Each tooth of a motor's stator needs a cap at both ends, so that wire can be wound round it without touching iron. There are twelve teeth, hence 24 caps a motor and 120,000 a year.

Take radii from the motor's axis and heights from the core's end face. The tooth is 13.5 wide and runs from 50 to 72. Slot liners stand 4 high on both sides of it, 13.6 apart. Behind the tooth, at 74.5, the core has a window 3.1 square. The coil is 36 turns of 1.6 mm wire, laid under tension by a needle; it lies between 54.6 and 72.2, and its end turns build up to 21 high. Midway between neighbouring teeth a lane 3.5 wide must stay free for the needle. The housing's bore behind the core has a radius of 79. The cap must stay in place before and during winding. It lives at about 100 °C, next to mains voltage, and must not feed a flame.

Wire under tension wants a round nose and two cheeks, and 120,000 a year want a mould. I use PA6-GF30 V0: stiff when warm, and flame-retardant.

The foot is 13.2 wide, to stand between the liners, and 4.5 high, so the wire turns above their 4 mm edges. On it sits a half-round nose of 7.1 mm radius, as wide as tooth and liners together, so the wire runs straight down into the slot. Measured from the top of the foot, the inner cheek is 15 high and the outer 16, with about 18 mm between them for the coil.

Behind the outer cheek the foot steps down to a 1.5 mm tab that ends at radius 77, inside the housing's bore. A 3 mm peg under it is pushed into the core's window and stops the cap from sliding inward. A plain peg has 0.1 mm of play there and the foot 0.4 mm between the liners, so a cap at the lower end would drop off before it is wound. The peg therefore has two opposite crush ribs, 3.2 mm across at its root, which grip the window. They stand in line with the tooth, because the cap hangs from its outer end and would tip that way. They taper to 3.0 mm at the tip, so they enter freely and are crushed only along the 1.4 mm next to the foot. The nose is cored out from below, so that no thick lump sinks, and the outer walls have 1 degree of draft. A straight hollow would drag on its core through the 4.5 mm of the foot, so it opens downward by 1 degree there, which leaves the foot's walls about 1 mm thick at the bottom.

The part in build123d (millimetres):

```python
"""End insulator. Caps one end of a tooth: the wire turns round its nose, between the cheeks. The top of its foot is z = 0."""

from math import hypot, radians, tan
from build123d import *

INNER_DRAFT = 2
POCKET_DRAFT = 4
TOOTH_W = 13.5
PEG_PCD, PEG_D, PEG_L = 149, 3, 3
PEG_RIBS, PEG_RIB_W = 3.2, 0.8  # across both crush ribs at the root: they grip the core's 3.1 window
FILM = 0.3
LINER_PLAY = 0.05
INSULATOR_WALL, INSULATOR_DRAFT, INSULATOR_REACH = 1.2, 1, 77
FOOT_W, FOOT_H, FOOT_TAB_T = 13.2, 4.5, 1.5  # the insulator stands between the liners' ends
INNER_CHEEK, OUTER_CHEEK = (53.2, 24, 15), (72.4, 32, 16)  # from the axis, width, height


def lean(depth, angle):
    """How far a drafted wall moves over that depth."""
    return depth * tan(radians(angle))


def mirrored(points):
    return [*points, *[(p[0], -p[1], *p[2:]) for p in points[::-1]]]


def outline(points, plane=Plane.XZ):
    """A closed sketch through the points; a third number rounds that corner."""
    with BuildSketch(plane) as sketch:
        with BuildLine():
            Polyline(*[p[:2] for p in points], close=True)
        make_face()
        for radius in {p[2] for p in points if len(p) == 3}:
            corners = [p[:2] for p in points if p[2:] == (radius,)]
            fillet([v for v in sketch.vertices() if any(hypot(v.X - x, v.Y - y) < 0.001 for x, y in corners)], radius)
    return sketch.sketch


def downward(z):
    """A sketch plane at height z that looks down, toward the stator's core."""
    return Plane((0, 0, z), x_dir=(1, 0, 0), z_dir=(0, 0, -1))


def cored_hole(d, z0, z1, draft=INNER_DRAFT):
    """A round pin that is d across at z0 and tapers toward z1; here it is the peg."""
    with BuildPart() as pin:
        revolve(outline([(0, z0), (d / 2, z0), (d / 2 - lean(abs(z1 - z0), draft), z1), (0, z1)]), Axis.Z)
    return pin.part


NOSE_R = TOOTH_W / 2 + LINER_PLAY + FILM


def cheek(at, width, height):
    """An upright cheek of the end insulator, drafted all round."""
    slope = lean(height, INSULATOR_DRAFT)
    with BuildPart() as wall:
        extrude(outline([(-width / 2, 0), (width / 2, 0), (width / 2 - 2 * slope, height, height / 2), (-width / 2 + 2 * slope, height, height / 2)], Plane.YZ.offset(at - 1)), INSULATOR_WALL + 2, dir=(1, 0, 0))
        extrude(outline([(at - slope / 2, 0), (at + INSULATOR_WALL + slope / 2, 0), (at + INSULATOR_WALL - slope / 2, height + 1), (at + slope / 2, height + 1)]), width, both=True, mode=Mode.INTERSECT)
    return wall.part


def insulator_step():
    """The room over the tab that carries the peg, behind the outer cheek."""
    back, floor = OUTER_CHEEK[0] + INSULATOR_WALL + lean(OUTER_CHEEK[2], INSULATOR_DRAFT) / 2, FOOT_TAB_T - FOOT_H
    with BuildPart() as step:
        extrude(outline([(back, 0), (back + lean(-floor, POCKET_DRAFT), floor, 0.5), (2 * back, floor), (2 * back, 0)]), 2 * FOOT_W, both=True)
    return step.part


start, end = INNER_CHEEK[0] + INSULATOR_WALL, OUTER_CHEEK[0]


def hollow(z):
    """Half the outline of the hollow at height z; through the foot it opens downward with the walls' draft."""
    out = lean(-z, INSULATOR_DRAFT)
    side = FOOT_W / 2 - INSULATOR_WALL + out
    slope = lean(side, POCKET_DRAFT) - out
    return [(start - out, 0), (start + slope, side, 0.8), (end - slope, side, 0.8), (end + out, 0)]


with BuildPart() as insulator:
    with BuildSketch(Plane.YZ.offset(start - 1)):
        Circle(NOSE_R)
        Rectangle(2 * NOSE_R, NOSE_R, align=(Align.CENTER, Align.MIN), mode=Mode.INTERSECT)
    extrude(amount=end - start + 2)
    add(cheek(*INNER_CHEEK))
    add(cheek(*OUTER_CHEEK))
    with BuildSketch(downward(0)), Locations(((INNER_CHEEK[0] + INSULATOR_REACH) / 2, 0)):
        RectangleRounded(INSULATOR_REACH - INNER_CHEEK[0], FOOT_W, 1)
    extrude(amount=FOOT_H, taper=INSULATOR_DRAFT)
    add(insulator_step(), mode=Mode.SUBTRACT)
    with Locations((PEG_PCD / 2, 0, -FOOT_H)):
        add(cored_hole(PEG_D, 0, -PEG_L, 2 * INSULATOR_DRAFT))
    # the peg's crush ribs, in line with the tooth
    with BuildSketch(downward(-FOOT_H)), Locations((PEG_PCD / 2, 0)):
        RectangleRounded(PEG_RIBS, PEG_RIB_W, 0.3)
    extrude(amount=PEG_L, taper=2 * INSULATOR_DRAFT)
    # cored out from below
    revolve(outline(hollow(0), Plane.XY), Axis.X, 180, mode=Mode.SUBTRACT)
    loft([outline([*hollow(z), *mirrored(hollow(z)[1:3])[2:]], Plane.XY.offset(z)) for z in (0, -FOOT_H)], ruled=True, mode=Mode.SUBTRACT)

result = insulator.part
```
